- A spring helps to lift a heavy lid; this rod carries its force up to the lid.
- Datum: underside of the shut lid, z 0. The rod's top touches it there.
- Guides: two 3 mm steel plates with 12.5 mm holes in line, their top faces at z -19 and z -89.6.
- The coil spring, 16 mm inside, stands on the lower plate round the rod. It presses up on a loose washer of 13 mm bore, whose top is at z -47.1 when the lid is shut, with 196 N.
- The rod rises 24 mm, then must stop by itself and stay in its guides, as the lid leaves it. It may sink 1 mm below the shut position.
- The lid, of aluminium sheet, turns through 31 degrees while it slides on the rod's end.
- No grease: paper dust is near. 4,000 a year.

The rod slides dry in steel holes and against an aluminium lid, so it is acetal, which needs no grease. Ground 12 mm rod runs in the 12.5 mm guides as it comes. The top edge is rounded to 3 mm, because the lid tilts as it slides over it.

Two grooves, 9 mm in diameter and 1.2 wide, take snap-on clips. The lower one, 46.6 mm from the top, receives the spring's push through the washer. After 24 mm its clip meets the upper plate and ends the stroke. The clip bears on about three quarters of a 49 mm² shoulder, so 196 N gives some 5 MPa, which acetal can carry for long. The upper groove, at 17.5 mm, holds a clip above the top plate and limits the way down to 1 mm.

At 120 mm long, the rod still reaches 3.4 mm through the lower plate when fully up. It is sawn, then turned at both ends; the lower end has a 0.8 mm chamfer for threading it in.

CAD program (FreeCAD, mm):

```python
"""Lifter rod."""

import FreeCAD as App
import Part
from FreeCAD import Vector

LINER_Z = 512
SHAFT_D = 12
CLIP_GROOVE = 9
CLIP_T = 1.1
GROOVE_W = CLIP_T + 0.1
MAST_T = 3
LIFTER_L = 120
LIFTER_STROKE = 24
LIFTER_TOP = 490
LIFTER_NOSE = 3


def edges_at(shape, z):
    return [e for e in shape.Edges if abs(e.CenterOfMass.z - z) < 1e-4]


def domed(r, start, end, corner):
    """A round body about z whose end is rounded off."""
    body = Part.makeCylinder(r, end - start, Vector(0, 0, start))
    return body.makeFillet(corner, edges_at(body, end))


LIFTER_CLIPS = (LIFTER_TOP - LIFTER_STROKE - CLIP_T, LIFTER_TOP + MAST_T + 1)  # their undersides; they end the rod's travel
LIFTER_GROOVES = [z + CLIP_T - GROOVE_W / 2 - LINER_Z for z in LIFTER_CLIPS]  # in the rod, whose origin is on its top


def ring(outer, bore, start, end):
    base = Vector(0, 0, start)
    return Part.makeCylinder(outer / 2, end - start, base).cut(Part.makeCylinder(bore / 2, end - start, base))


lifter = domed(SHAFT_D / 2, -LIFTER_L, 0, LIFTER_NOSE)
lifter = lifter.makeChamfer(0.8, edges_at(lifter, -LIFTER_L))
for z in LIFTER_GROOVES:
    lifter = lifter.cut(ring(SHAFT_D + 1, CLIP_GROOVE, z - GROOVE_W / 2, z + GROOVE_W / 2))

result = lifter
Part.show(result)
```
